Drive a board conveyor's flat elastic belt, 4 mm wide and 0.8 mm thick, from a stepper motor. The motor's shaft is 5 mm in diameter with a flat 2 mm from its axis, and stands 11.3 mm out of a flat mounting plate. The flat runs the whole of that length. The belt's near edge runs 0.5 mm from the plate, and the plate may guide it on that side. Boards move at about 420 mm/s, and the motor turns at 200 rpm with up to 0.4 N m. The wheel must come off for a belt change with a hexagon key. The yearly need is 1,200.

At 200 rpm, 420 mm/s asks for a belt line about 40 mm across. A 40 mm wheel with the 0.8 mm belt gives π × 40.8 × 200 / 60 = 427 mm/s.

I turn it from 6061 bar in one piece with its hub. The belt's land is 4.5 mm wide. Set 0.3 mm from the plate, it covers the belt with a little to spare at each edge, and the plate keeps the belt on at that side.

At the other side a 0.8 mm flange stands 0.6 mm above the land. It guides the belt but stays below its outer face.

The hub is 14 mm across and brings the wheel to 11.5 mm long. An M3 radial thread, 8.3 mm from the plate side, puts a set screw on the shaft's flat. The 5 mm bore has a 0.3 mm chamfer to find the shaft.

The model, in build123d:

```python
"""Belt wheel. Z = 0 is its face toward the mounting plate, 0.3 mm from the plate; Z points away from the plate."""

from build123d import *

BELT_WHEEL = 40
UP = Vector(0, 0, 1)
FRONT = Vector(0, -1, 0)
CUT, ON_BASE = Mode.SUBTRACT, (Align.CENTER, Align.CENTER, Align.MIN)
CLEAR = {2.5: 2.9, 3: 3.4, 4: 4.5, 5: 5.5, 6: 6.6, 8: 9, 10: 11, 12: 13.5}
SINK = {3: 6.5, 4: 8.2, 5: 9.5, 6: 11, 8: 14.5}


def rods(points, way, d, length, mode=Mode.ADD):
    with Locations([Plane(origin=p, z_dir=way) for p in points]):
        Cylinder(d / 2, length, align=ON_BASE, mode=mode)


def holes(points, way, d, depth, sink=0.0, lead=0.0):
    """Holes from these points along way. The 3 mm hole is tapped M3, the 5 mm one is a plain bore; sink counterbores for a cap screw, lead chamfers the mouth."""
    points = list(points)
    rods(points, way, CLEAR[d] if sink else d, depth, CUT)
    if sink:
        rods(points, way, SINK[d], sink, CUT)
    if lead:
        with Locations([Plane(origin=p, z_dir=way) for p in points]):
            Cone(d / 2 + lead, d / 2, lead, align=ON_BASE, mode=CUT)


def shaft(*steps, mode=Mode.ADD):
    """Round steps along Z, each (diameter, from, to)."""
    for d, low, high in steps:
        rods([(0, 0, low)], UP, d, high - low, mode)


WHEEL_FLANGE, WHEEL_SCREW = BELT_WHEEL + 1.2, 8.3  # the flange stays under the belt's top

with BuildPart() as wheel:
    shaft((BELT_WHEEL, 0, 4.5), (WHEEL_FLANGE, 4.5, 5.3), (14, 5.3, 11.5))
    holes([(0, 0, 0)], UP, 5, 11.5, lead=0.3)
    holes([(0, 7, WHEEL_SCREW)], FRONT, 3, 7)

result = wheel.part
```
